An air gripper has two jaws that slide in an open slot across the top of its aluminium body. Something must hold them down and close the slot between them against chips. Sizes are from the middle of the body's top face, x along the slot.
- Slot: 48 mm wide. The body's flat top reaches 113 mm along x and 45 mm to each side, with its corners cut off from (113, 30) to (100, 45), and may be tapped beside the slot.
- Jaws: ledges 0.1 mm below the top face, 24 mm to each side; necks 34 mm wide that rise between them and come in to x 18.5. Each jaw travels 15 mm. In front of its neck a tongue as wide as the slot, 0.4 mm below the top face, ends at x 9.5 when closed and 24.5 when open. The jaw's outer end moves from x 106.5 to 121.5.
- Fingers 32 mm wide pass over the middle, 4.5 mm above the face.
- Gripping at the fingertips tilts each jaw with 160 N m and lifts one end with about 1.85 kN. The inner end lifts when it grips from outside, the outer end when it grips from inside.
- Oil, chips and coolant. 1,500 a year.

One flat plate can do both jobs: two rails over the jaws' ledges, joined by a bridge in the middle. I cut it by laser from 4 mm duplex stainless steel, which leaves 0.5 mm under the fingers. The jaws rub on it, so a coating would wear off; stainless needs none.

The slots between the rails are 35 mm wide, 0.5 mm clear of each neck, and the rails cover 6.4 mm of each ledge. The bridge is 36 mm wide, so a closed jaw's neck stops 0.5 mm short of it.

With the jaws open, the plate alone does not keep chips out. The tongues then end at x 24.5 and the bridge at x 18, which leaves a hole 6.5 mm long and 35 mm wide on each side. The bridge can't grow, as the necks need the room. So I ask the jaw's designer to make each tongue 7.5 mm longer; it then still reaches 1 mm under the bridge when open, and the closed tongues stay 4 mm apart. Until the jaws have that, the holes remain.

The lifting force falls near a jaw's end. So eight countersunk M4 screws sit at x 15 and 97, near the ends that lift, and four M6 at x 66 clamp the middle. Each rail takes about 0.93 kN, 9 mm inside the screws. Over a 30 mm strip that bends the plate at about 110 MPa, roughly half the yield of 304 stainless, 205 MPa.

The outer end is worse. In a grip from inside the force can press at the plate's end, x 111, which is 14 mm past the screws. That puts 13 N m on a rail 25.5 mm wide, of which the 9.2 mm countersink leaves 16.3 mm: about 300 MPa, well past 304's yield. So I chose duplex stainless 1.4462, at the same 4 mm; that yields at about 460 MPa, 1.5 times the stress. It costs more than 304 and is harder to countersink.

CAD program (build123d, mm):

```python
"""Jaw keeper."""

import math
from collections import namedtuple
from build123d import *

def polar(r, angle, centre=(0, 0)):
    return centre[0] + r * math.cos(math.radians(angle)), centre[1] + r * math.sin(math.radians(angle))


def grid(us, vs):
    return [(u, v) for u in us for v in vs]


def rect(u0, u1, v0, v1, r=0):
    return [(u0, v0, r), (u1, v0, r), (u1, v1, r), (u0, v1, r)]


def square(side, centre=(0, 0), r=0):
    return rect(centre[0] - side / 2, centre[0] + side / 2, centre[1] - side / 2, centre[1] + side / 2, r)


def bow(r, first, last, centre=(0, 0)):
    """The corners whose roundings make one arc."""
    count = math.ceil(abs(last - first) / 125)
    step = (last - first) / count
    return [(*polar(r / math.cos(math.radians(step / 2)), first + step * (k + 0.5), centre), r) for k in range(count)]


def mirrored(half):
    return [*half, *((-u, v, r) for u, v, r in reversed(half))]


def quartered(quarter):
    return mirrored([*((u, -v, r) for u, v, r in reversed(quarter)), *quarter])


ARM_LENGTH = 870
J3_AT = (0, ARM_LENGTH)
LEAD = 0.5
FOAM = 3
G18 = 9.73  # G1/8 pipe thread, ISO 228
PITCHES = {3: 0.5, 4: 0.7, 5: 0.8, 6: 1, 8: 1.25, G18: 0.907, 10: 1.5, 12: 1.75, 14: 2, 16: 2}
CLEAR = {3: 3.4, 4: 4.5, 5: 5.5, 6: 6.6, 8: 9, 10: 11, 12: 13.5, 14: 15.5, 16: 17.5, 20: 24}
PANEL_HEIGHT, PANEL_THICK, SHEET = 88, 4, 3
PANEL, PANEL_WINDOW = rect(-160, 160, -72, 72, 8), rect(-146, 146, 34, 142, 10)
PANEL_SCREWS = grid((-150, -50, 50, 150), (-63, 63))
HATCH, HATCH_WINDOW = rect(-110, 110, -72, 72, 8), rect(-90, 90, 34, 142, 10)
HATCH_SCREWS = grid((-100, 100), (-63, 63))
Inlet = namedtuple("Inlet", "at length")  # Han B bulkhead housings, by the length of their cut-out; two sizes, so the cables cannot be swapped
BASE_SOCKETS = {"Power socket": Inlet((-76, 34), 112), "Signal socket": Inlet((-95, -31), 65)}
BATTERY_AT = (94, 0)
BOARD_AT = (13, -18)
BOARD_SCREWS = grid((-33, 33), (-29, 29))
BASE_AIR_AT = (27, 38)
TOWER_PLATE = [(46, 432, 4), (121, 432, 4), (121, 554, 6), (86, 556, 4), (46, 488, 4)]
TOWER_SCREWS, TOWER_WINDOW = [(110, 544), (112, 441), (56, 446)], (86, 486)
TUNNEL_LID, TUNNEL_SCREWS = rect(26, 112, -220, -92, 5), grid((35, 103), (-210, -101))
LOWER_COVER, LOWER_COVER_SCREWS = rect(-73, 73, 108, 252, 6), grid((-62, 62), (119, 241))
UPPER_COVER = [(80, 734, 4), (108, 788, 6), *bow(108, 0, 180, J3_AT), (-108, 788, 6), (-80, 734, 4)]
UPPER_COVER_SCREWS = [(side * x, z) for side in (-1, 1) for x, z in ((65, 745), (98, 808), (89, 903), (32, 962))]
COVER_PLUG = (66, 897)
USER_PANEL, USER_SCREWS = rect(-57, 134, -68, 42, 5), grid((-47, 41, 126), (-57, 32))
TOOL_SOCKET_AT, TOOL_AIR_AT = (10, 2), (-26, -32)
REAR_PLATE, REAR_SCREWS = rect(-34, 34, 6, 170, 5), grid((-22, 22), (14, 162))
PAD = rect(0, 46, 0, 22, 2)
KEEPER_SCREWS = grid((-66, 66), (-34, 34))
KEEPER_THICK, KEEPER_SUNK_SCREWS = 4, grid((-97, -15, 15, 97), (-30, 30))  # flush, beside the jaws' ends, which a grip at the fingertips lifts
BRIDGE = 18  # half of the cover between the jaws
KEEPER = quartered([(BRIDGE, 17.5, 1), (111, 17.5, 1), (111, 29, 2), (98, 43, 2)])  # duplex stainless 1.4462; the rails' ends would bend in 304
UNIT = {"X": Vector(1, 0, 0), "Y": Vector(0, 1, 0), "Z": Vector(0, 0, 1)}
ACROSS = {"X": "YZ", "Y": "XZ", "Z": "XY"}
CUT = Mode.SUBTRACT
HERE = Location()


def sign(way):
    return -1 if way[0] == "-" else 1


def heading(way):
    return UNIT[way[-1]] * sign(way)


def spot(way, level, u=0, v=0):
    first, second = ACROSS[way[-1]]
    return UNIT[way[-1]] * level + UNIT[first] * u + UNIT[second] * v


def stand(way, level, at=(0, 0), turn=0):
    """The place whose z points that way."""
    return Plane(spot(way, level, *at), UNIT[ACROSS[way[-1]][0]], heading(way)).location * Rot(0, 0, turn)


def roundings(corners):
    """Each corner as the points where its rounding starts, is half way and ends."""
    points = [Vector(u, v) for u, v, _ in corners]
    for k, (p, (_, _, r)) in enumerate(zip(points, corners)):
        back, on = (points[k - 1] - p).normalized(), (points[(k + 1) % len(points)] - p).normalized()
        half = math.acos(back.dot(on)) / 2
        yield p + back * (r / math.tan(half)), p + (back + on).normalized() * (r / math.sin(half) - r), p + on * (r / math.tan(half))


def outline(corners):
    area = sum(a[0] * b[1] - a[1] * b[0] for a, b in zip(corners, corners[1:] + corners[:1]))
    arcs = list(roundings(corners if area > 0 else corners[::-1]))
    with BuildSketch() as sketch:
        with BuildLine():
            for (start, middle, end), following in zip(arcs, arcs[1:] + arcs[:1]):
                if start != end:
                    ThreePointArc(start, middle, end)
                if end != following[0]:
                    Line(end, following[0])
        make_face()
    return sketch.sketch


def pad(axis, corners, start, end, draft=0, edge=0, mode=Mode.ADD, frame=HERE):
    """Extrudes an outline from start to end, narrowing by draft, with the far edge rounded."""
    plane = Plane(stand(("+" if end > start else "-") + axis[-1], start))
    flip = round(plane.y_dir.dot(UNIT[ACROSS[axis[-1]][1]]))
    with BuildPart() as feature:
        extrude(outline([(u, v * flip, r) for u, v, r in corners]), abs(end - start), taper=draft)
        if edge:
            fillet(feature.faces().sort_by(Axis.Z)[-1].edges(), edge)
    add(frame * plane.location * feature.part, mode=mode)


def boss(axis, profile, at=(0, 0), mode=Mode.ADD):
    """Revolves rows of (radius, level, corner radius)."""
    with BuildPart() as feature:
        revolve(Plane.XZ * outline(profile), Axis.Z)
    add(stand("+" + axis, 0, at) * feature.part, mode=mode)


def rods(axis, d, start, end, places=((0, 0),), mode=Mode.ADD):
    with Locations(*(stand("+" + axis, (start + end) / 2, at) for at in places)):
        Cylinder(d / 2, abs(end - start), mode=mode)


Facing = namedtuple("Facing", "way level corners over frame", defaults=(8, HERE))
Pocket = namedtuple("Pocket", "way level corners over frame", defaults=(8, HERE))
Profile = namedtuple("Profile", "way level corners over frame", defaults=(HERE,))
Bevel = namedtuple("Bevel", "way level corners size frame", defaults=(HERE,))
Bore = namedtuple("Bore", "way level at d floor fit frame", defaults=(True, HERE))
Groove = namedtuple("Groove", "way level at d width bore frame", defaults=(HERE,))
Holes = namedtuple("Holes", "way level places d depth kind seat over frame", defaults=("drill", 0, 0, HERE))
POINT, LONG_POINT = math.tan(math.radians(20)), math.tan(math.radians(31))  # of a carbide drill and a long twist drill, per unit of radius


def sunk(way, level, places, size, depth):
    return Holes(way, level, places, CLEAR[size], depth, "sink", round(2.3 * size, 1))


def drill_of(holes):
    """Size and depth of the drill that opens these holes."""
    if holes.kind == "tap":
        return round((holes.d - PITCHES[holes.d]) * 10 + 0.01) / 10, holes.depth + 2.5 * PITCHES[holes.d]
    return (holes.d - 0.2, holes.depth + 1.5) if holes.kind == "ream" else (holes.d, holes.depth)


def section_of(cut):
    """The (radius, z) line of a round cut, from its top down."""
    if isinstance(cut, Groove):
        return [(cut.d / 2, cut.width), (cut.d / 2, 0), (0, 0)]
    if isinstance(cut, Bore):
        r, depth = cut.d / 2, abs(cut.level - cut.floor)
        return [*([(r + LEAD, 0), (r, -LEAD)] if cut.fit else [(r, 0)]), (r, -depth), (0, -depth)]
    if cut.kind == "sink":
        return [(cut.seat / 2, 0), (cut.d / 2, (cut.d - cut.seat) / 2), (cut.d / 2, -cut.depth), (0, -cut.depth)]
    line = [(cut.seat / 2, cut.over), (cut.seat / 2, 0)] if cut.seat else []
    if not cut.d:
        return [*line, (0, 0)]
    d, depth = drill_of(cut)
    line += [(cut.d / 2, 0 if cut.seat else cut.over)]
    if cut.kind in ("tap", "ream"):
        line += [(cut.d / 2, -cut.depth), (d / 2, -cut.depth)]
    return [*line, (d / 2, -depth), (0, -depth - (LONG_POINT if cut.kind == "long" else POINT) * d / 2)]


def machine(cuts):
    for cut in cuts:
        if isinstance(cut, (Facing, Pocket)):
            pad(cut.way, cut.corners, cut.level, cut.level + sign(cut.way) * cut.over, mode=CUT, frame=cut.frame)
        elif isinstance(cut, Profile):
            pad(cut.way, cut.corners, cut.level, cut.level + sign(cut.way) * cut.over)
        elif isinstance(cut, Bevel):
            below = cut.level - sign(cut.way) * cut.size
            with BuildPart() as edge:
                pad(cut.way, square(2000), below, cut.level)
                pad(cut.way, cut.corners, below, cut.level, 45, mode=CUT)
            add(edge.part, mode=CUT)
        else:
            line = section_of(cut)
            with BuildPart() as hole:
                boss("Z", [(r, z, 0) for r, z in [(0, line[0][1]), *line]])
            places = cut.places if isinstance(cut, Holes) else [cut.at]
            add([cut.frame * stand(cut.way, cut.level, at) * hole.part for at in places], mode=CUT)


def about(centre, places):
    return [(centre[0] + u, centre[1] + v) for u, v in places]


Plate = namedtuple("Plate", "corners thick holes windows", defaults=((),))
PLATES = {
    "Connector panel": Plate(PANEL, PANEL_THICK, [(6.6, PANEL_SCREWS), (4.2, about(BOARD_AT, BOARD_SCREWS)), (14.5, [BASE_AIR_AT])],
                             [*(rect(u - length / 2, u + length / 2, v - 17.5, v + 17.5, 3) for (u, v), length in BASE_SOCKETS.values()), square(77, BATTERY_AT, 4)]),
    "Front hatch": Plate(HATCH, SHEET, [(6.6, HATCH_SCREWS)]),
    "Tower plate": Plate(TOWER_PLATE, SHEET, [(6.6, TOWER_SCREWS)]),
    "Tunnel lid": Plate(TUNNEL_LID, SHEET, [(6.6, TUNNEL_SCREWS)]),
    "Lower cover": Plate(LOWER_COVER, SHEET, [(6.6, LOWER_COVER_SCREWS)]),
    "Upper cover": Plate(UPPER_COVER, SHEET, [(6.6, UPPER_COVER_SCREWS), (14, [COVER_PLUG])]),
    "User panel": Plate(USER_PANEL, SHEET, [(6.6, USER_SCREWS), (24.5, [TOOL_SOCKET_AT]), (14.5, [TOOL_AIR_AT])]),
    "Rear plate": Plate(REAR_PLATE, SHEET, [(5.5, REAR_SCREWS)]),
    "Jaw keeper": Plate(KEEPER, KEEPER_THICK, [(6.6, KEEPER_SCREWS)]),
    "Stop pad": Plate(PAD, 6, []),
    "Panel gasket": Plate(PANEL, FOAM, [(6.6, PANEL_SCREWS)], [[(u, v - PANEL_HEIGHT, r) for u, v, r in PANEL_WINDOW]]),
    "Hatch gasket": Plate(HATCH, FOAM, [(6.6, HATCH_SCREWS)], [[(u, v - PANEL_HEIGHT, r) for u, v, r in HATCH_WINDOW]]),
    "Tower gasket": Plate(TOWER_PLATE, FOAM, [(6.6, TOWER_SCREWS), (44, [TOWER_WINDOW])]),
    "Rear gasket": Plate(REAR_PLATE, FOAM, [(5.5, REAR_SCREWS)], [rect(-20, 20, 26, 150, 8)]),
}
KEEPER_JIG = [sunk("+Z", KEEPER_THICK, KEEPER_SUNK_SCREWS, 4, 5)]


def plate(name):
    spec = PLATES[name]
    with BuildPart() as piece:
        pad("Z", spec.corners, 0, spec.thick)
        for d, places in spec.holes:
            rods("Z", d, 0, spec.thick, places, CUT)
        for window in spec.windows:
            pad("Z", window, 0, spec.thick, mode=CUT)
    return piece.part


cuts = KEEPER_JIG
skin = plate("Jaw keeper")
core = None

with BuildPart() as piece:
    if skin:
        add(skin)
    if core:
        add(core, mode=CUT)
    machine(cuts)

result = piece.part
```
